- Drives a mower's generator from its engine by a V-belt.
- Datum: the belt's middle plane, with the generator above it.
- Belt: section A, 13 × 8 mm. The engine's pulley has a pitch diameter of 112 mm and turns at 3,000 rpm; the generator wants about 4,500 rpm.
- Generator shaft: 17 mm, pointing down, with a 5 × 5 × 16 key. Its shoulder is at +18 and its end at +1, tapped M8.
- It is held by an M8 cap screw over a 23 mm washer, 4 thick.
- The shaft passes a 40 mm wide slot in a deck plate at +18 to +21.
- A cover lies 13.5 mm below the belt's plane.
- Torque 3.2 Nm. Dust and clippings.
- 500 a year.

The ratio sets the pitch diameter: 112 × 3,000 / 4,500 = 74.7, taken as 75 mm. At that size a section A groove has 34 degree flanks. It is 12 deep, and the rim is 81.6 mm across.

The shaft ends just above the belt's plane, so the bore has to reach up to it. A 30 mm hub stands 8 mm above the 20 mm rim and meets the shaft's shoulder. From below, a recess of 28 mm, 10 deep, takes the washer and most of the screw's head, which ends 1.5 mm above the cover. Between them lies a bore 18 mm long, enough for the whole key. The shaft stops 1 mm inside it, so the screw clamps the pulley and not the shaft.

The key's force is only 3.2 / 0.0085 = 380 N, so free-cutting steel will do. All but the keyway is turned from bar, which keeps groove and bore concentric at 4,500 rpm. The keyway is broached and leaves 4.2 mm of hub over it.

CAD program (OpenSCAD, mm):

```openscad
// Generator pulley.

$fn = 192;

GENERATOR_SHAFT_D = 17;
GENERATOR_KEY = [5, 5, 16];
PULLEY_W = 20;
GENERATOR_PULLEY = 75;
BELT_W = 13;
BELT_ABOVE = 3.3;
BELT_FLANK = 17;
VEE_DEPTH = 12;
GENERATOR_HUB = [30, 8];
GENERATOR_RECESS = [28, 10];
KEYWAY_DEPTH = 2.3;

// Floor of a hub's keyway, from the axis (DIN 6885).
function keyway_top(shaft) = shaft / 2 + KEYWAY_DEPTH;

// Corners of a pulley's groove, from the lower rim.
function vee(pitch) =
    let (
        rim = pitch / 2 + BELT_ABOVE,
        floor_half = BELT_W / 2 - VEE_DEPTH * tan(BELT_FLANK)
    )
    [
        [rim, -BELT_W / 2],
        [rim - VEE_DEPTH, -floor_half],
        [rim - VEE_DEPTH, floor_half],
        [rim, BELT_W / 2]
    ];

pitch = GENERATOR_PULLEY;
shaft = GENERATOR_SHAFT_D;
key = GENERATOR_KEY;
hub = GENERATOR_HUB;
recess = GENERATOR_RECESS;

rim = pitch / 2 + BELT_ABOVE;
half = PULLEY_W / 2;
top = [[hub[0] / 2, half], [hub[0] / 2, half + hub[1]]];
upper = half + hub[1];
lower = -half + recess[1];
under = [[recess[0] / 2, lower], [recess[0] / 2, -half]];

difference() {
    rotate_extrude()
        polygon(concat(
            [[shaft / 2, lower]],
            under,
            [[rim - 0.5, -half], [rim, 0.5 - half]],
            vee(pitch),
            [[rim, half - 0.5], [rim - 0.5, half]],
            top,
            [[shaft / 2 + 0.5, upper], [shaft / 2, upper - 0.5]]
        ));
    translate([0, -key[0] / 2, -3 * PULLEY_W / 2])
        cube([keyway_top(shaft), key[0], 3 * PULLEY_W]);
}
```
